- Closes the underside of a motor housing, holds a fixed vacuum tube on the axis, and takes the hose fitting.
- Datum: the floor of the housing's recess, 100 mm H7 in diameter and 3 mm deep, facing down. Three M3 threads lie 44 mm from the axis, at 30°, 150° and 270°, counted anticlockwise as seen from below, with the rear at 90°.
- Above the datum, a turning shaft and the motor's windings end at 11.5 mm.
- Tube: 7.97 mm outside, bonded in. Its lower end lies 2 mm above the datum. It must stand true, as a seal turns on its far end, 58 mm up.
- Hose: a push-in elbow with an M5 thread 4 mm long, from below. Hoses and clips lie across the underside.
- The motor's leads, a 4 mm bundle, come down 7 mm toward 180° and 29 mm to the rear of the axis. Their grommet has a 7 mm bore and fits a 10 mm hole in a 3 mm wall.
- Vacuum to -75 kPa.
- 60 a year.

The tube's far end must stay on the axis, so the cap needs a close rim and a long grip on the tube. It is a turned 6061 disc, 99.92 mm in diameter and 3 mm thick, flush with the housing.

An 18 mm boss rises 10.5 mm from it, as far as the shaft allows with 1 mm to spare. The boss gives the tube an 8 mm bore 8.5 mm deep, with a chamfered mouth for the adhesive and a shoulder that sets the tube's height. The chamfers at the bore's mouth and the tube's end take 1 mm and 1.5 mm of that depth, so 6 mm guides the tube. The 0.03 mm of play there would still let the far end lean by about 0.27 mm (0.03 / 6 x 53.5, from the middle of the grip), so a bush in the seal's seat must hold the tube on the axis until the bond has set.

The M5 port enters from below and is 5 mm deep, enough for the elbow's 4 mm thread. It meets the tube directly, so the joint needs no other seal than the bond and the fitting.

Three countersunk M3 screws hold the cap, with their heads flush under the hoses. A 10 mm hole passes the leads and takes their grommet, which has 1.5 mm of rubber round its 7 mm bore.

The part in build123d (millimetres):

```python
"""Union cap. The datum is z = 0 and z points down, so the boss has negative z; y points to the rear."""

from build123d import *

LEAD_IN = 0.5
CLEAR = {3: 3.4, 4: 4.5, 5: 5.5, 6: 6.6}  # ISO 273, medium
COUNTERSINK = 6.9  # for ISO 10642 M3
THIRDS = (30, 150, 270)
INNER_SCREWS = 44
UNION_D = 8
CAP_D, CAP_PLAY, CAP_T, CAP_BOSS_D, CAP_BOSS_H, CAP_ROOF = 100, 0.08, 3, 18, 10.5, 5
LEAD_HOLE = (-7, 29)
LEAD_HOLE_D = 10


def polar(radius, angles):
    return [tuple(Vector(radius, 0).rotate(Axis.Z, a))[:2] for a in angles]


CAP_HOLES = polar(INNER_SCREWS, THIRDS)


def stepped(z, *steps, lead=LEAD_IN, bore=False):
    """Radius and height along turned steps (diameter, top) that rise from z, outer corners chamfered."""
    side = -1 if bore else 1
    points = []
    for k, (d, top) in enumerate(steps):
        r, edge = d / 2, d / 2 - side * lead
        free_under = k == 0 or side * (d - steps[k - 1][0]) > 2 * lead
        free_over = k == len(steps) - 1 or side * (d - steps[k + 1][0]) > 2 * lead
        points += [(edge, z), (r, z + lead)] if free_under else [(r, z)]
        points += [(r, top - lead), (edge, top)] if free_over else [(r, top)]
        z = top
    return points


CAP_TURNED = (stepped(-CAP_BOSS_H, (CAP_BOSS_D, 0), (CAP_D - CAP_PLAY, CAP_T), lead=0.3),
              [(UNION_D / 2 + LEAD_IN, -CAP_BOSS_H), (UNION_D / 2, 2 * LEAD_IN - CAP_BOSS_H),
               (UNION_D / 2, CAP_T - CAP_ROOF), (2.5, CAP_T - CAP_ROOF), (2.5, CAP_T)])  # M5 port


def section(outside, bore):
    with BuildSketch(Plane.XZ) as half:
        Polygon(*outside, *bore[::-1], align=None)
    return half.sketch


def at(places, z):
    return [Pos(x, y, z) for x, y in places]


with BuildPart() as cap:
    revolve(section(*CAP_TURNED), Axis.Z)
    with Locations(*at(CAP_HOLES, CAP_T)):
        CounterSinkHole(CLEAR[3] / 2, COUNTERSINK / 2, counter_sink_angle=90)
    with Locations(LEAD_HOLE):
        Hole(LEAD_HOLE_D / 2)

result = cap.part
```
